While a cook fills the mixer, its lid needs somewhere to lie. Two equal supports on top of the housing will carry it, 110 mm apart from front to back. That makes 1,000 a year.

The lid weighs 1.3 kg, measures about 386 × 274 mm and lies on its rounded back, with its opening up. It should lie at least 80 mm above the housing, so that hands get under it. The housing's top is a 3 mm plastic skin with a 2.5 mm steel plate below it. For each support there are two 4.5 mm holes through both, 22 mm apart across the machine. The middle between them is 40 mm from the top's left-hand edge at the front support and 45 mm at the rear one. Each support has to reach at least 45 mm beyond that edge, since the lid is much wider than the top.

Someone will lean on it: allow 50 N downward at the free end of one support. The lid is soft plastic and mustn't be scratched. Wet hands and vinegar are normal.

A flat plate on edge is stiff in the direction of the load and can be routed in one pass, with no tool to pay for. I take 10 mm HDPE, which doesn't scratch the lid and ignores vinegar.

The foot is 41 mm wide, so both holes have plastic round them. The column rises to 91 mm, above the 80 mm asked for. From it an arm 21 mm high runs to the left and ends 96 mm from the foot's middle, at least 50 mm past the housing's edge. The free end turns down by 22 mm and is 15 mm wide.

With 50 N there, 68 mm from the column, the arm's root sees 3.4 N m on 10 × 21² / 6 = 735 mm³, or 4.6 MPa. HDPE yields at about 25 MPa.

Two 3.2 mm pilot holes, 20 mm deep, take 4.2 mm tapping screws from below. The upper corners are rounded by 8 and 20 mm for the hands.

The model, in FreeCAD:

```python
"""Hook."""

import math
import FreeCAD as App
import Part
from FreeCAD import Vector

Z = Vector(0, 0, 1)
HOOK_T = 10
HOOK_FOOT = 41
HOOK_SCREW = 11
HOOK_PILOT = 3.2
HOOK_DEEP = 20
HOOK = [(-HOOK_FOOT / 2, 0), (HOOK_FOOT / 2, 0), (HOOK_FOOT / 2, 91, 20), (-96, 91, 8), (-96, 48, 2), (-81, 48, 2), (-81, 70, 5), (-HOOK_FOOT / 2, 70, 6)]


def rounded(rows, y):
    """A face through the corners (x, z, radius), upright at y."""
    points, corners, edges = [Vector(r[0], y, r[1]) for r in rows], [], []
    for a, b, c, row in zip(points[-1:] + points[:-1], points, points[1:] + points[:1], rows):
        u, v = (b - a).normalize(), (c - b).normalize()
        r = row[2] if len(row) > 2 else 0
        turn = u.getAngle(v)
        t = r * math.tan(turn / 2)
        middle = b + (v - u).normalize() * (r / math.cos(turn / 2) - r)
        corners.append((b - u * t, middle, b + v * t))
    for (p, middle, q), following in zip(corners, corners[1:] + corners[:1]):
        if (q - p).Length > 1e-6:
            edges.append(Part.Arc(p, middle, q).toShape())
        edges.append(Part.LineSegment(q, following[0]).toShape())
    return Part.Face(Part.Wire(edges))


hook = rounded(HOOK, -HOOK_T / 2).extrude(Vector(0, HOOK_T, 0))
for x in (-HOOK_SCREW, HOOK_SCREW):
    hook = hook.cut(Part.makeCylinder(HOOK_PILOT / 2, HOOK_DEEP, Vector(x, 0, 0), Z))

result = hook
Part.show(result)
```
